Please design the shaft of a servo motor: 70 N m peak, 1,500 rpm, with up to 10 kg of coupling at z = -35. Datum is the motor's mounting face, z back from it, in mm.

- Coupling: 35 h6, tip at z = -65, key 10 x 8 x 50 centred at -35, M8 thread in the end.
- Lip seal: 38 bore, z = 0 to 8.
- Front bearing: 40 bore, z = 15 to 38, fixed both ways, with a DIN 471 circlip in front.
- Rotor core: bore 50.15, z = 66 to 206, with an inward key 7.9 wide and 2.9 high in line with the coupling's. An aluminium ring of 50 bore and 6 thick grips the shaft at each end, even at 110 °C.
- Rear bearing: 30 bore, z = 227 to 246, free to float in its shield.
- Encoder: 9 bore up to z = 272, with a flat 4 from the axis in line with the keys, and an M4 centre screw.

We make 5,000 a year.

Every fitted part must slide on from one end, so the diameters climb from both ends to a 56 mm collar at z = 54 to 60, which stops the front ring. I turn the shaft from C45 bar; its seal track can be induction hardened.

The weakest place is the coupling keyway. Counting only the 30 mm core left under it, 70 N m gives 13 MPa in torsion, so the coupling's standard size decides the shaft and not its strength.

The front bearing sits between a 49 mm shoulder and a circlip groove 1.85 mm wide. The rotor seat is 50.09 mm: free under the core, which is glued, and 0.09 mm tight in the rings. The core's keyway runs out through the seat's rear end, so the laminations can be threaded on.

Both ends have 60° centres. All seats are ground between them and run true to each other. The encoder's flat is 7 mm long.

The part in CadQuery (millimetres):

```python
"""Shaft."""

import math
import cadquery as cq

SHAFT_D, SHAFT_TIP, SHAFT_SHOULDER = 35, -65, -3  # 35 h6
KEY_W, KEY_H, KEY_L, KEY_Z, KEY_SINK = 10, 8, 50, -35, 5  # DIN 6885 A
KEYWAY_W = KEY_W - 0.03  # P9
SEAL = (38, 58, 8)
FRONT_BEARING, FRONT_BEARING_Z = (40, 90, 23), 15  # 6308
REAR_BEARING, REAR_BEARING_Z = (30, 72, 19), 227  # 6306
HUB_END = FRONT_BEARING_Z + FRONT_BEARING[2]
REAR_BEARING_END = REAR_BEARING_Z + REAR_BEARING[2]
CLIP_GROOVE, CLIP_W = 37.5, 1.85  # DIN 471 40
STACK_Z = 66
STACK_L = 140
STACK_END = STACK_Z + STACK_L
ROTOR_SEAT = 50
CORE_KEY_W, CORE_KEY_H = 8, 3
RING_T = 6
COLLAR_D = 56
COLLAR_L = 6
RING_FIT = 0.09  # of which 0.04 is left at 110 C
STUB_D, STUB_Z, SHAFT_END, STUB_FLAT, FLAT_L = 9, 254, 272, 4, 7  # encoder seat; its flat is in line with the keyways
PITCH = {3: 0.5, 4: 0.7, 5: 0.8, 6: 1, 8: 1.25}


def half_section(*points):
    """An (r, z) outline, revolved about z."""
    return cq.Workplane("XZ").polyline(points).close().revolve(360, (0, 0, 0), (0, 1, 0))


def keyway(y, z0, z1, width, depth):
    """Round-ended slot along z, cut outwards from its floor at y."""
    return cq.Workplane("XZ", origin=(0, y, (z0 + z1) / 2)).slot2D(z1 - z0, width, 90).extrude(-depth)


def tapped(z, way, d, depth, centre):
    """Blind tapped hole on the axis, drilled four pitches deeper, with a 60 degree centre; way is 1 or -1 along z."""
    r, drill = d / 2, tap_drill(d) / 2
    drill_end = z + way * (depth + 4 * PITCH[d])
    return half_section(
        (0, z), (centre / 2, z), (r, z + way * (centre / 2 - r) * math.sqrt(3)),
        (r, z + way * depth), (drill, z + way * depth), (drill, drill_end), (0, drill_end))


def tap_drill(d):
    return round(d - PITCH[d] + 0.01, 1)


SHAFT_STEPS = [
    (SHAFT_D - 0.01, SHAFT_SHOULDER, 1), (SEAL[0], 10, 1.5), (FRONT_BEARING[0] + 0.012, HUB_END, 1), (49, STACK_Z - RING_T - COLLAR_L, 0.5),
    (COLLAR_D, STACK_Z - RING_T, 0.5), (ROTOR_SEAT + RING_FIT, STACK_END + RING_T + 1, 1), (37, REAR_BEARING_Z, 0.5),
    (REAR_BEARING[0] + 0.012, REAR_BEARING_END + 1, 0.8), (25, STUB_Z, 0.5), (STUB_D - 0.01, SHAFT_END, 0.5)]
COLLAR_STEP = 4
TIP_TAP, STUB_TAP, TIP_CENTRE, STUB_CENTRE, CORE_KEY_Z = 19, 11, 10, 5.2, STACK_Z - 1


def shaft_profile():
    points, start = [], SHAFT_TIP
    for k, (d, end, edge) in enumerate(SHAFT_STEPS):
        points += [(d / 2 - edge, start), (d / 2, start + edge)] if k <= COLLAR_STEP else [(d / 2, start)]
        points += [(d / 2, end - edge), (d / 2 - edge, end)] if k >= COLLAR_STEP else [(d / 2, end)]
        start = end
    return points


clip_groove = (
    cq.Workplane("XY", origin=(0, 0, FRONT_BEARING_Z - CLIP_W))
    .circle(44 / 2).circle(CLIP_GROOVE / 2).extrude(CLIP_W)
)
stub_flat = (
    cq.Workplane("XY", origin=(0, STUB_FLAT, SHAFT_END - FLAT_L))
    .box(2 * STUB_D, 1, FLAT_L, centered=(True, False, False))
)

shaft = (
    half_section((0, SHAFT_TIP), *shaft_profile(), (0, SHAFT_END))
    .cut(clip_groove)
    .cut(keyway(SHAFT_D / 2 - KEY_SINK, KEY_Z - KEY_L / 2, KEY_Z + KEY_L / 2, KEYWAY_W, KEY_H))
    .cut(keyway(ROTOR_SEAT / 2 - CORE_KEY_H, CORE_KEY_Z - CORE_KEY_W / 2, STACK_END + 20, CORE_KEY_W, CORE_KEY_H + 1))
    .cut(stub_flat)
    .cut(tapped(SHAFT_TIP, 1, 8, TIP_TAP, TIP_CENTRE))
    .cut(tapped(SHAFT_END, -1, 4, STUB_TAP, STUB_CENTRE))
)

result = shaft
```
